- Holds the filler wire's guide beside a laser welding head, so that the wire meets the beam's focus.
- Datum: the tool flange's centre, z up; the beam runs down at x = 0, y = −174.
- Head: flat side at x = 22, with M4 threads 9 mm deep at y = −193 and −155, z = −85.
- Wire guide: a brass rod, 7.96 mm across, upright at x = 52, y = −174. Its 16 mm shoulder rests at z = −78, and it reaches 44 mm below that. A 3 mm steel tube soldered into it goes on below, bends by 45° towards the beam and aims the wire at the focus, at x = 0, z = −218.
- The guide must come out upward for cleaning, and its turned position must be adjustable and then hold.
- The wire pushes back with up to 50 N. Spatter and heat from the weld.
- 30 a year.

A solid block keeps the wire's aim better than a bent bracket. It is milled from 6061-T6 and anodised, 14 mm thick, with its top at z = −78 to carry the guide's shoulder.

An 8 mm hole takes the rod. An M4 set screw from the outer face bears on it, so the guide can be turned to aim the wire, locked, and lifted out when the screw is loosened. Its bent tube is first turned away from the beam, to clear the nozzle, and then follows through the hole. The block ends at x = 63, which leaves 7 mm of metal for that thread.

Two long M4 screws run right through to the head, one 19 mm to each side of the hole, so the wire's push loads them alike. It comes back along the wire, at 45° from the focus, and passes the block's top edge on the head at 83 mm: 50 N × 83 mm is 4.2 N·m. The screws sit 7 mm under that edge, so they share 600 N; tightened to 2 N·m, each clamps with about 2.5 kN. Their heads sit in counterbores 7 mm deep, out of the spatter's way. An M4 × 40 then enters the head by 6 mm. The block runs on to y = −132 at the rear.

The model, in CadQuery:

```python
"""Guide clamp. x and y count from the tool flange's centre; z = 0 is the block's mid-height, which lies at z = -85 from there."""

import cadquery as cq

CLEAR = {3: 3.4, 4: 4.5, 5: 5.5, 6: 6.6, 8: 9, 10: 11, 12: 13.5, 16: 17.5}
SINK = {3: 6.5, 4: 7.5, 5: 10, 6: 11, 8: 15, 10: 18, 12: 20}  # counterbores
BEAM_Y = -174
HEAD_W, HEAD_Y = 44, (-198, -106)
GUIDE_X = 52
GUIDE_CLAMP_T = 14
GUIDE_SCREWS = (-193, -155)
GUIDE_CLAMP_X = GUIDE_X + 11


def make_guide_clamp():
    x0, y0 = HEAD_W / 2, HEAD_Y[0] - 1
    return (
        cq.Workplane("XY", origin=(x0, y0, 0))
        .box(GUIDE_CLAMP_X - x0, -132 - y0, GUIDE_CLAMP_T, centered=(False, False, True))
        .edges("|Z and >X")
        .fillet(2)
        .faces(">Z")
        .workplane(origin=(0, 0, 0))
        .pushPoints([(GUIDE_X, BEAM_Y)])
        .hole(8)
        .faces(">X")
        .workplane(origin=(0, 0, 0))
        .pushPoints([(y, 0) for y in GUIDE_SCREWS])
        .cboreHole(CLEAR[4], SINK[4], 7)
        .faces(">X")
        .workplane(origin=(0, 0, 0))
        .pushPoints([(BEAM_Y, 0)])
        .hole(4, 11)
    )


result = make_guide_clamp()
```
